A warehouse robot stands on three see-saw arms, and each arm needs a seat that holds its pivot pin over the steel floor of the chassis; 900 seats a year, used indoors. Measured from the middle of the seat's sole, the pin's axis lies level, 47 mm up, and turns in two ball bearings of 47 mm outside diameter and 14 width, whose snap rings face each other 72.3 mm apart. Between them swings a 20 mm thick arm, by 3° either way, reaching 22 mm below the axis; the floor offers four M8 screws from below, 42.5 mm to either side along the arm and 27 across, and the pin brings 4 kN down and up to 200 N m that tries to tip it sideways.

I make it a fork: a foot with two cheeks, so that the arm is held from both sides. Grey iron from a sand mould suits 900 a year, because the pattern is cheap and only the sole, the sides and the holes need machining.

It draws from the sand by its sole, so every upright face leans, the outer sides by 1.1° and the others by 1.5°. The cheeks are 16 mm thick at the top and about 17 at the axis, which leaves the arm 9 mm on each side. The foot is 12 mm thick, enough thread for the M8 screws, and stays 13 mm under the arm.

I mill the sides to 72 mm, so each snap ring has 0.15 mm of float and the bearings aren't squeezed. Both 47 mm bores are cut in line from one side. The tipping moment adds 3.1 kN to one bearing's 2 kN; on 47 x 10 mm of iron that is about 11 MPa. The wall round the bore is 9.5 mm.

The part in OpenSCAD (millimetres):

```openscad
// Pivot seat.

$fn = 128;

SIDES = [-1, 1];  // to either side of the middle
LEAD_IN = 0.5;
DRAFT = 1.5;
CAST_STOCK = 2.5;
GROUND = 25;
BASE_T = 8;
FLOOR = GROUND + BASE_T;
WHEEL_D = 160;
AXLE_Z = WHEEL_D / 2;
SEAT_L = 104;
SEAT_W = 72;
SEAT_FOOT = 12;
CHEEK_L = 66;
CHEEK_T = 16;
SEAT_AXIS = AXLE_Z - FLOOR;
SEAT_HOLES = grid(42.5, 27);
BEARING_OD = 47;
CAST_FILLET = 4;
eps = 0.01;

// Four places, x and y to either side of a point.
function grid(x, y, at = [0, 0]) =
    [for (i = [-1, 1], j = [-1, 1]) [at[0] + i * x, at[1] + j * y]];

// The same points on the other side of the middle, in reverse order.
function mirrored(points) =
    [for (i = [len(points) - 1 : -1 : 0]) [-points[i][0], points[i][1]]];

// Rounds the inner corners of a profile.
module fillet_inside(r) {
    offset(r = -r) offset(delta = r) children();
}

// A tapped hole through the foot.
module tap(d) {
    translate([0, 0, -eps])
        cylinder(d = d, h = SEAT_FOOT + 2 * eps);
}

// A bore with its lead-in.
module seat(d, depth) {
    translate([0, 0, -depth])
        cylinder(d = d, h = depth + eps);
    translate([0, 0, -LEAD_IN])
        cylinder(r1 = d / 2, r2 = d / 2 + LEAD_IN + eps, h = LEAD_IN + eps);
}

// It is drawn from the sand by its sole, and has stock there and on both sides.
module pivot_seat_casting() {
    r = CHEEK_L / 2;
    top = SEAT_AXIS + CHEEK_L / 2;
    sole = -CAST_STOCK;
    slope = tan(DRAFT);
    side = SEAT_W / 2 + CAST_STOCK;
    gap = SEAT_W / 2 - CHEEK_T;
    crown = [r * cos(DRAFT), SEAT_AXIS + r * sin(DRAFT)];
    half = [
        [SEAT_L / 2, sole],
        [SEAT_L / 2 - slope * (SEAT_FOOT - sole), SEAT_FOOT],
        [crown[0] + slope * (crown[1] - SEAT_FOOT), SEAT_FOOT],
        crown
    ];
    steps = $fn / 2;
    arc = [for (i = [1 : steps - 1])
        let (a = DRAFT + (180 - 2 * DRAFT) * i / steps)
        [r * cos(a), SEAT_AXIS + r * sin(a)]];
    fork = [
        [side + slope * (top - sole) / 2, sole],
        [side - slope * (top - sole) / 2 + 0.5, top + 1],
        [gap, top + 1],
        [gap - slope * (top - SEAT_FOOT), SEAT_FOOT]
    ];

    intersection() {
        rotate([90, 0, 0])
            linear_extrude(height = 2 * SEAT_W, center = true)
                fillet_inside(CAST_FILLET)
                    polygon(concat(half, arc, mirrored(half)));
        rotate([90, 0, 90])
            linear_extrude(height = 2 * SEAT_L, center = true)
                fillet_inside(CAST_FILLET)
                    polygon(concat(fork, mirrored(fork)));
    }
}

difference() {
    intersection() {
        pivot_seat_casting();
        translate([-SEAT_L, -SEAT_W / 2, 0])
            cube([2 * SEAT_L, SEAT_W, 2 * SEAT_L]);
    }
    for (s = SIDES)
        translate([0, s * SEAT_W / 2, SEAT_AXIS])
            rotate([-s * 90, 0, 0])
                seat(BEARING_OD, SEAT_W / 2);
    for (p = SEAT_HOLES)
        translate(p)
            tap(8);
}
```
